Above each of a dog ball launcher's two throwing wheels, a cover must guard the tyre, shed spray and hold the wheel's upper bearing against 89 N pushing away from the ball's barrel. From the wheel's centre, with z up its axis and x away from the barrel, whose wall reaches x −40.5, the wheel is 111 mm across and its top lies at z 15; the bearing sits in a silicone sleeve 19 mm across, with three lugs 4 mm wide out to radius 11.5 mm, between z 18 and 24.5. The cover lands at z 0 on a lower housing with a recess of 59.2 mm radius, 2.2 mm deep, and 2.9 mm screw bosses at radius 64.5 mm, ±55 and ±115 deg from x, and hangs on two rubber bushes with 8.5 mm waists at x −36.5, y ±32, z 33. Build 60,000 a year, all alike.

The cover sits away from the motor's heat, so ABS is enough, and a moulding can combine guard, bearing seat and mounts.

It is a cup with 3 mm walls and a 58 mm inner radius, 2.2 mm clear of the wheel's edges and open toward the barrel. Rings and radial ribs on the top stiffen it between the bearing and the bushes.

The bearing's seat is a closed boss in the middle, with walls about 2 mm thick. It follows the sleeve's outline, and slots for the three lugs keep the sleeve from turning. The seat narrows by about 0.1 mm on the radius toward its closed end, so the soft sleeve is gripped, and a lead-in at the mouth starts it.

A lip 2 mm high enters the housing's recess. It centres the cover, and so the bearing, and spray that the wheel throws against the cover's inside runs down past the joint and drips off within the housing's wall.

Four lugs 3 mm high take the screws. Two ears have slots open at their ends, into which the bushes slide by their waists.

The model, in CadQuery:

```python
"""Wheel cover. It is fitted upside down, on the lower housing."""

import math
import cadquery as cq

WALL = 3  # mouldings
RIB = 1.6
DRAFT = 1
RIB_DRAFT = 0.6
CLEAR = 3.3
BOSS_D = 6.5
BEARING_Z = 18
BEARING_W = 5
SLEEVE_D = 19
SLEEVE_LIP = 1.5
SLEEVE_LUGS = 3
SLEEVE_LUG_W = 4
SLEEVE_LEAD = 0.5
GUARD_R = 58
GUARD_EDGE = -38.5
COVER_DEPTH = 20.5
GUARD_SCREW_R, GUARD_SCREW_ANGLES, GUARD_LUG_T = 64.5, (55, 115, -115, -55), 3
EAR_X, EAR_Y, EAR_Z, EAR_W, EAR_T, GUARD_RIB = -36.5, 32, 33, 16, 2.2, 2.2
GROMMET_D = 12
GROMMET_WAIST = 8.5


def lean(height, angle=DRAFT):
    return height * math.tan(math.radians(angle))


def blade(length, thick, height):
    """A drafted rib whose top edge lies along x at the origin."""
    return (
        cq.Workplane("XY", origin=(0, 0, -height))
        .rect(length + 2 * lean(height, RIB_DRAFT), thick + 2 * lean(height, RIB_DRAFT))
        .workplane(offset=height)
        .rect(length, thick)
        .loft(ruled=True)
    )


def turned(*points):
    """The solid of revolution about z of an outline of (r, z) points."""
    return cq.Workplane("XZ").polyline(points).close().revolve(360, (0, 0, 0), (0, 1, 0))


def guard_edge():
    """The drafted plane at which a guard is open toward the barrel."""
    angle = math.radians(DRAFT)
    return cq.Plane(origin=(GUARD_EDGE, 0, 0), xDir=(0, 1, 0), normal=(math.cos(angle), 0, math.sin(angle)))


def guard_half(depth):
    """A ribbed cup, open at z = 0, with two slotted ears for isolators."""
    ear_h = EAR_Z + GROMMET_D / 2 - depth
    ear = (
        blade(EAR_T, EAR_W, ear_h + 1)
        .rotate((0, 0, 0), (1, 0, 0), 180)
        .translate((0, 0, -ear_h))
    )
    for side in (1, -1):
        ear = ear.union(
            cq.Workplane("XY", origin=(1, side * (EAR_W / 2 - 1.1), 1 - ear_h))
            .rect(2, RIB - 0.4)
            .workplane(offset=ear_h - 0.5)
            .center(6.5, 0)
            .rect(15, RIB)
            .loft(ruled=True)
        )
    waist = GROMMET_WAIST / 2
    slot = (
        cq.Workplane("YZ", origin=(0, 0, depth - EAR_Z))
        .moveTo(-waist, 0)
        .threePointArc((0, waist), (waist, 0))
        .lineTo(waist + lean(8, 3), -8)
        .lineTo(-waist - lean(8, 3), -8)
        .close()
        .extrude(WALL, both=True)
    )
    ear = ear.cut(slot)

    guard = (
        turned((0, -depth), (GUARD_R + WALL - lean(depth), -depth), (GUARD_R + WALL, 0), (GUARD_R, 0),
               (GUARD_R - lean(depth - WALL), WALL - depth), (0, WALL - depth))
        .edges("%CIRCLE and <Z")
        .fillet(2.5)
    )
    base = cq.Workplane("XY", origin=(0, 0, -depth))
    ribs = base.polarArray(39.5, 0, 360, 10).rect(35, RIB).extrude(-GUARD_RIB)
    for r in (22, 42):
        ribs = ribs.union(base.circle(r + RIB / 2).circle(r - RIB / 2).extrude(-GUARD_RIB))
    ribs = ribs.cut(
        base.pushPoints([(EAR_X, EAR_Y), (EAR_X, -EAR_Y)]).rect(34, EAR_W + 4).extrude(-GUARD_RIB)
    )
    guard = guard.union(ribs)
    for y in (EAR_Y, -EAR_Y):
        guard = guard.union(ear.translate((EAR_X, y, -depth)))
    return guard


def sleeve_outline(grow=0):
    return (
        cq.Sketch()
        .circle(SLEEVE_D / 2 + grow)
        .parray(SLEEVE_D / 2, 0, 360, SLEEVE_LUGS)
        .rect(4 + 2 * grow, SLEEVE_LUG_W + 2 * grow)
        .reset()
        .clean()
    )


def sleeve_loft(*sections):
    """A ruled loft through sleeve outlines, given as (z, grow)."""
    outlines = [sleeve_outline(grow).moved(cq.Location((0, 0, z))) for z, grow in sections]
    return cq.Workplane("XY").placeSketch(*outlines).loft(ruled=True)


SLEEVE_TOP = BEARING_Z + BEARING_W + SLEEVE_LIP


def sleeve_seat(grow=0):
    return sleeve_loft((WALL - COVER_DEPTH, grow + 0.09 - 0.1), (-SLEEVE_TOP - grow, grow - 0.1))


def guard_lug(height):
    """A screw boss tied to the outside of a guard's rim."""
    r = BOSS_D / 2 + 0.2
    boss = turned((0, -height), (r, -height), (r + lean(height), 0), (0, 0))
    tie = blade(3, 3.6, height).rotate((0, 0, 0), (1, 0, 0), 180).translate((-r, 0, -height))
    return boss.union(tie)


cover = guard_half(COVER_DEPTH)
# the lip pilots the cover, and sheds spray inside the lower housing's wall
cover = cover.union(
    turned((GUARD_R, 0), (GUARD_R + 1.1, 0), (GUARD_R + 1.1, 1.5), (GUARD_R + 0.8, 2), (GUARD_R, 2))
)
cover = cover.cut(cq.Workplane(guard_edge()).rect(200, 200).extrude(-50))

lug = guard_lug(GUARD_LUG_T).translate((GUARD_SCREW_R, 0, 0))
screw_hole = cq.Workplane("XY").center(GUARD_SCREW_R, 0).circle(CLEAR / 2).extrude(-GUARD_LUG_T - 1)
for angle in GUARD_SCREW_ANGLES:
    cover = cover.union(lug.rotate((0, 0, 0), (0, 0, 1), angle))
    cover = cover.cut(screw_hole.rotate((0, 0, 0), (0, 0, 1), angle))

# seat of the bearing sleeve, with its lead-in
cover = cover.union(sleeve_seat(2.1)).cut(sleeve_seat())
cover = cover.cut(
    sleeve_loft((WALL - COVER_DEPTH, SLEEVE_LEAD), (WALL - COVER_DEPTH - 2 * SLEEVE_LEAD, -SLEEVE_LEAD))
)

result = cover
```
